The wrist of a take-out robot swings 90° and back in every cycle, one every 20 s round the clock, and this part is its hinge. Two fixed side plates, each 8 mm thick with a 12 mm bore, stand with their outer faces 65 mm apart. Between them turns a block 48.6 mm wide, with a dry composite bush of 12 mm bore and 12 mm length in each end. The load of about 500 N comes through the two bushes equally. The wrist must come apart for repair without a press, and nothing may need oiling. One robot has one, so 300 a year are needed.

Each bush passes 250 N to the side plate next to it, about 10 mm from centre to centre. A 12 mm pin then sees 250 × 10 / 170 mm³ = 15 MPa in bending, and the bush 250 / (12 × 12) = 1.7 MPa. Both are low, so plain C45 bar is strong enough. A surface left as turned would wear the lining of the dry bushes, though, so the pin must be ground to Ra 0.4 µm or smoother after turning, and then blackened.

To come out by hand the pin must slide in the side plates, so it is 11.97 mm in diameter. Something else then has to keep it in place: a circlip at each end. Either ring can be taken off, and the pin pushed out from that side, with the other ring still on it.

The grooves are 11.5 mm in diameter and 1.1 mm wide for standard 12 × 1 rings. They begin 32.55 mm from the middle, 0.05 mm outside each plate, so the rings go on without force and the pin hardly floats. Beyond each groove 1.9 mm of metal remains, with a 0.5 mm chamfer that leads the pin through the bushes. That makes it 71.1 mm long.

The model, in CadQuery:

```python
"""Pivot pin."""

import cadquery as cq

EDGE = 0.5  # lead-in chamfers
WRIST_BLOCK = (49, 38)
CHEEK_T = 8
PIVOT_D = 12
PIVOT_PLAY = 0.03

PIVOT_SPAN = WRIST_BLOCK[0] / 2 + CHEEK_T

d, z = PIVOT_D - PIVOT_PLAY, PIVOT_SPAN + 0.05
half = [(d, z), (PIVOT_D - 0.5, z), (PIVOT_D - 0.5, z + 1.1), (d, z + 1.1), (d, z + 2.5), (d - 2 * EDGE, z + 3), (0, z + 3)]
profile = half + [(a, -b) for a, b in half[::-1]]

result = (
    cq.Workplane("XZ")
    .polyline([(a / 2, b) for a, b in profile])
    .close()
    .revolve(360, (0, 0), (0, 1))
)
```
